Insulate the inside of a power supply's steel lid from the live parts below. x is from the case front, y from the latch side, z from the underside.

The lid's inner face is at z 39.2. From x 69.8 to 91.9 and from 94 to 164.4 a pressed panel brings it down to z 38.8, over most of the width. Ahead of that, an earthing spring with staked heads lies under the lid, down to z 38.85. A flap of the lid ends at x 34.4. The only support near the front is a tab cut from the lid, x 47.4–52, y 15–20, with its free end forward and its upper face at z 38.55.

Mains parts reach z 36.6. They end at x 136, except two transformers that straddle that line, the longer with its winding to x 148.8. Side insulation stands at y 4.5 and 71.4, up to z 38. The lid is lowered 1.8 mm too far along y, then slid back into place. The spring's fingers dip about 3 mm in use, and the insulation must yield with them. Flame-retardant; 100,000 a year.

Polycarbonate V0 film, 0.25 mm thick, insulates and still bends when the earthing fingers dip. It is a flat piece, so a steel-rule die cuts it.

The sheet is 114.6 x 65.3 mm. It starts at x 35.4, 1 mm behind the lid's flap, and ends at x 150, 14 mm past the line where the mains side ends and 1.2 mm past the longer transformer's winding. Each long edge ends about 0.8 mm inside the side insulation, and the film stays 0.5 mm above that insulation while the lid slides into place. Corners are rounded to 1.5 mm.

It is stuck to the lid's pressed panel, where it lies flat at z 38.8. That level also takes it just below the spring's staked heads.

An opening 6 mm long and 7 mm wide passes over the tab with 0.4 mm to spare at the front. The film is then slid 1.6 mm rearward, so the opening's front edge, at x 48.6, rests on the tab's free end. The final overlap is 1.2 mm. An opening 7 mm long, with its front edge at x 47.6, would leave only 0.2 mm; die cutting and placing can use that up, and the tab then holds nothing. The adhesive still does most of the holding, and the front end needs checking after assembly.

CAD program (FreeCAD, mm):

```python
"""Cover film. x and y are the case's; z = 0 is the film's underside, which lies at z 38.55 in the case."""

import FreeCAD as App
import Part
from FreeCAD import Vector

NOTCH_X = 31.4
RAMP_L = 3
LANCE_AT = (49.5, 17.5)
LANCE_L = 5
LANCE_W = 5
FILM_T = 0.25
FILM_X = (30.5, 150)
LINER_Y = (4.3, 71.6)
FILM_TUCK = 1.6  # the cover film is slid this far over the cover's lanced tab

x0, x1 = NOTCH_X + RAMP_L + 1, FILM_X[1]
y0, y1 = LINER_Y[0] + 1, LINER_Y[1] - 1

film = Part.makeBox(x1 - x0, y1 - y0, FILM_T, Vector(x0, y0, 0))
window = Part.makeBox(
    LANCE_L + 1,
    LANCE_W + 2,
    FILM_T,
    Vector(LANCE_AT[0] + FILM_TUCK + 0.5 - (LANCE_L + 1) / 2, LANCE_AT[1] - (LANCE_W + 2) / 2, 0),
)  # its front edge ends 1.2 over the tab
film = film.cut(window)
corners = [e for e in film.Edges if e.BoundBox.ZLength > FILM_T / 2]
film = film.makeFillet(1.5, corners)

result = film
Part.show(result)
```
